Sparks and grinding dust must be kept out of a torch lifter that hangs on the end of a long boom, where every gram counts. Its back plate is 80 wide and 150 high; at top and bottom sit caps 77 wide, 58.5 deep and 15 thick, with front corners of 2 mm radius and an M4 thread in each side, 9 mm from the back plate and 7.5 from the lifter's end. Between them a crosshead moves up and down and comes forward to 57 mm from the back plate, and fitters need to open the front without taking off the torch. Build rate: 300 a year.

Back plate and caps already close three sides and carry the load. The cover only has to close the front and both flanks, so it is a channel, laser-cut from one piece of 1.5 mm 5052 sheet and bent twice. This alloy bends without cracking at a 1.5 mm inside radius, and the sheet weighs about 0.12 kg.

Inside it is 77 x 58.5 and lies on both caps. Their 2 mm corners clear the bends, and the crosshead passes 1.5 mm behind the front. Outside it is 80 wide, flush with the back plate, and 150 high.

Four 4.5 mm holes in the flanks match the caps' threads. With those screws out, the cover pulls straight forward and the torch stays where it is.

The part in CadQuery (millimetres):

```python
"""Lifter cover. x = 0 is the back plate's rear face, 10 behind the face that the caps and cover meet; z = 0 is the lifter's lower end."""

import cadquery as cq

PLATE_T = 10
SHEET = 1.5
CASE_W, CASE_D, CASE_H, CAP_T = 70, 80, 150, 15
CAP_L, CAP_W = CASE_W - PLATE_T - SHEET, CASE_D - 2 * SHEET
CLEAR = {3: 3.4, 4: 4.5, 5: 5.5, 6: 6.6, 8: 9}

CAP_COVER_TAPS = [(19, CAP_T / 2), (19, CASE_H - CAP_T / 2)]  # x, z on both sides

channel = (
    cq.Workplane("XY", origin=(PLATE_T, 0, 0))
    .box(CAP_L + SHEET, CASE_D, CASE_H, centered=(False, True, False))
    .edges("|Z and >X")
    .fillet(2 * SHEET)
)
inside = (
    cq.Workplane("XY", origin=(PLATE_T, 0, 0))
    .box(CAP_L, CAP_W, CASE_H, centered=(False, True, False))
    .edges("|Z and >X")
    .fillet(SHEET)
)
screw_holes = (
    cq.Workplane("XZ")
    .pushPoints(CAP_COVER_TAPS)
    .circle(CLEAR[4] / 2)
    .extrude(CASE_D, both=True)
)
cover = channel.cut(inside).cut(screw_holes)

result = cover
```
